Seen through a telescope, the picture should end in a clean dark circle. This small part makes that edge, inside the eyepiece.

- It sits in a 20.5 mm bore against a ledge with an 18 mm hole, and is fixed there with cement. The rear lens, of 40 mm focal length, looks at it through the ledge.
- The telescope magnifies 16 times and must show at least 18 m at 1 km.
- Outside a 16 mm circle at this place the picture is unevenly lit and must be hidden.
- The edge must lie within 1 mm of the ledge, and the part must not tilt in the bore.
- At least 5 mm of bore is free ahead of the ledge.
- No load but its own weight; it must not glint.
- 200 a year.

The hole comes first. A view of 18 m at 1 km needs 0.018 × 16 × 40 = 11.5 mm, and the lighting allows 16 mm. I take 14 mm, which shows 22 m.

A flat washer would tip easily in the bore while the cement sets. So the part is a shallow cup, 3 mm long, whose side wall keeps it square. It is 20.4 mm across, 0.1 mm under the bore. Base and side wall are both 0.8 mm thick.

The base goes against the ledge, which puts the edge of the hole within 0.8 mm of it. The seat is 1.1 mm wide all round. A small chamfer on that end eases it into the bore and clears the corner at the ledge.

It is turned from C360 bar in one go and blackened so that it does not glint.

The part in OpenSCAD (millimetres):

```openscad
// Field stop.

$fn = 96;

SEAM = 0.1;
PITCH = 0.5;
EDGE = 0.2;
LENS_M = 21;
SEAT_D = LENS_M - PITCH;
FIELD_D = 14;
STOP_L = 3;
STOP_WALL = 0.8;

hole = FIELD_D;

module body() {
    r = (SEAT_D - SEAM) / 2;
    chamfer = EDGE / 2;

    rotate_extrude()
        polygon([
            [hole / 2, 0],
            [r - chamfer, 0],
            [r, chamfer],
            [r, STOP_L],
            [r - STOP_WALL, STOP_L],
            [r - STOP_WALL, STOP_WALL],
            [hole / 2, STOP_WALL]
        ]);
}

body();
```
